The nose of a two-wheel robot car rests on a loose 15 mm steel ball. This part holds the ball and lets it roll in every direction. Heights are from the ball's centre, which is 7.5 mm above the floor.

- It fixes under a circuit board whose lower face is at 15.9 mm.
- Two M2.5 screws pass up through it, 20 mm to the left and right of the ball. They clamp live metal pillars, so the clamping force must stay on metal: each screw runs in a brass sleeve, 4 mm outside and 3 mm long.
- Two sensors stand behind the ball, their nearest faces 10.6 mm from its vertical axis.
- Load on the ball 4 N. Floor drag must not push the ball onto whatever retains it.
- The ball goes in by hand from below, once this part is screwed on, and stays in when the car is lifted.
- 2,000 a year.

The ball slides in its seat, and something must spring to let it in. Acetal does both, so the seat and the retainer are one moulding.

The load goes into a cup of 7.55 mm radius that wraps the ball's top out to 45 degrees. At that angle, with a friction coefficient of 0.2 in the cup, a sideways drag would have to reach two thirds of the load before the ball climbed out, and smooth floors drag far less. A cross of four arms ties the cup to the barrel.

Four claws hang between the arms. Their barbs stand at 7.15 mm radius below the ball's equator, so each must spread 0.35 mm. With 2.4 mm at the root and 8.1 mm to the barb, the strain is 1.5 x 2.4 x 0.35 / 8.1², about 2%, which acetal takes. Once seated, the ball runs clear of the barbs.

The flange is 3 mm thick, equal to the sleeves, so the brass takes the clamp. The sleeves press into 3.9 mm holes with a lead-in. The barrel and flange stay within 10.4 mm of the axis toward the sensors.

The part in CadQuery (millimetres):

```python
"""Caster housing."""

import math
import cadquery as cq

DRAFT = 1
BOARD = 1.6
CASTER_PILLAR = 23
MAIN_Z = 48
CASTER_Z = MAIN_Z - CASTER_PILLAR - BOARD
CASTER_SPAN = 40
BALL_D, BALL_PLAY = 15, 0.2
FLANGE_TOP, FLANGE_T, FLANGE_R, FLANGE_EAR = CASTER_Z - BALL_D / 2, 3, 10.4, 5.3  # heights from the ball's centre
BARREL_R, SLEEVE_D, SLEEVE_GRIP = 10.3, 4, 0.1  # a brass sleeve in each ear takes the screw's load
CUP_R, CUP_ANGLE, CUP_WALL, CUP_LAND, SEAT_ARM, SEAT_T = BALL_D / 2 + 0.05, 45, 2.2, 0.5, 2, 3  # the cup that the ball turns in
SEAT_Z, SEAT_R = CUP_R * math.cos(math.radians(CUP_ANGLE)), CUP_R * math.sin(math.radians(CUP_ANGLE)) + CUP_LAND
CLAW_W, CLAW_TAPER, CLAW_BACK, CLAW_TIP, BARB_Z, BARB_R = 5.8, 3, 4, -4.7, -2.8, 7.15  # flanks and back taper, in degrees


def slope(length, angle=DRAFT):
    return length * math.tan(math.radians(angle))


def turned(*points):
    """A solid of revolution about Z through points (radius, z)."""
    return cq.Workplane("XZ").polyline(points).close().revolve(360, (0, 0, 0), (0, 1, 0))


def claw_wedge():
    """The room of one claw, along -x: it narrows toward the tip."""
    less, half, end = slope(SEAT_Z - CLAW_TIP, CLAW_TAPER), CLAW_W / 2, BARREL_R + 1
    return (
        cq.Workplane("YZ")
        .polyline([(-half, SEAT_Z), (less - half, CLAW_TIP), (half - less, CLAW_TIP), (half, SEAT_Z)])
        .close()
        .extrude(-end)
    )


under, bore, knee, crown = FLANGE_TOP - FLANGE_T, BALL_D / 2 + BALL_PLAY, BARB_Z + 1.2, CUP_R + CUP_WALL
outer = lambda z: BARREL_R - slope(under - z)
inner = lambda z: bore + slope(z - knee, DRAFT / 2)
ear = CASTER_SPAN / 2
lean = math.asin((FLANGE_R - FLANGE_EAR) / ear)
(x1, y1), (x2, y2) = [
    (FLANGE_R * math.cos(lean), FLANGE_R * math.sin(lean)),
    (FLANGE_EAR * math.cos(lean), ear + FLANGE_EAR * math.sin(lean)),
]

# the barb wraps the ball past its equator, behind a lead-in
claw = turned(
    (inner(SEAT_Z), SEAT_Z), (bore, knee), (BARB_R, BARB_Z), (BARB_R + 0.8, CLAW_TIP),
    (outer(SEAT_Z) - slope(SEAT_Z - CLAW_TIP, CLAW_BACK), CLAW_TIP), (outer(SEAT_Z), SEAT_Z),
).intersect(claw_wedge())

flange = (
    cq.Workplane("XY", origin=(0, 0, under))
    .moveTo(x1, y1)
    .lineTo(x2, y2)
    .threePointArc((0, ear + FLANGE_EAR), (-x2, y2))
    .lineTo(-x1, y1)
    .threePointArc((-FLANGE_R, 0), (-x1, -y1))
    .lineTo(-x2, -y2)
    .threePointArc((0, -ear - FLANGE_EAR), (x2, -y2))
    .lineTo(x1, -y1)
    .threePointArc((FLANGE_R, 0), (x1, y1))
    .close()
    .extrude(FLANGE_T)
)
housing = flange.union(
    turned((0, SEAT_Z), (outer(SEAT_Z), SEAT_Z), (BARREL_R, under), (0, under))
).cut(
    turned((0, SEAT_Z), (inner(SEAT_Z), SEAT_Z), (inner(FLANGE_TOP), FLANGE_TOP), (0, FLANGE_TOP))
)

# a cross between the claws carries the cup
arm = cq.Workplane("XY", origin=(0, 0, SEAT_Z)).rect(2 * bore + 1, SEAT_ARM).extrude(SEAT_T)
for turn in (45, -45):
    housing = housing.union(arm.rotate((0, 0, 0), (0, 0, 1), turn))

cup_outline = (
    cq.Sketch()
    .polygon([
        (0, SEAT_Z), (SEAT_R, SEAT_Z), (SEAT_R - slope(crown - SEAT_Z, CLAW_TAPER), crown), (0, crown), (0, SEAT_Z),
    ])
    .vertices(">(1,1,0)")
    .fillet(4)
    .reset()
)
cup = cq.Workplane("XZ").placeSketch(cup_outline).revolve(360, (0, 0, 0), (0, 1, 0))
housing = housing.union(cup).cut(cq.Workplane("XY").sphere(CUP_R))

lead_in = 2 * math.degrees(math.atan((0.3 + SLEEVE_GRIP / 2) / 0.4))  # lead-in for the sleeve
housing = (
    housing.faces(">Z")
    .workplane(origin=(0, 0, FLANGE_TOP))
    .pushPoints([(0, -ear), (0, ear)])
    .cskHole(SLEEVE_D - SLEEVE_GRIP, SLEEVE_D + 0.6, lead_in)
)

for turn in (0, 90, 180, 270):
    housing = housing.union(claw.rotate((0, 0, 0), (0, 0, 1), turn), clean=False)

result = housing
```
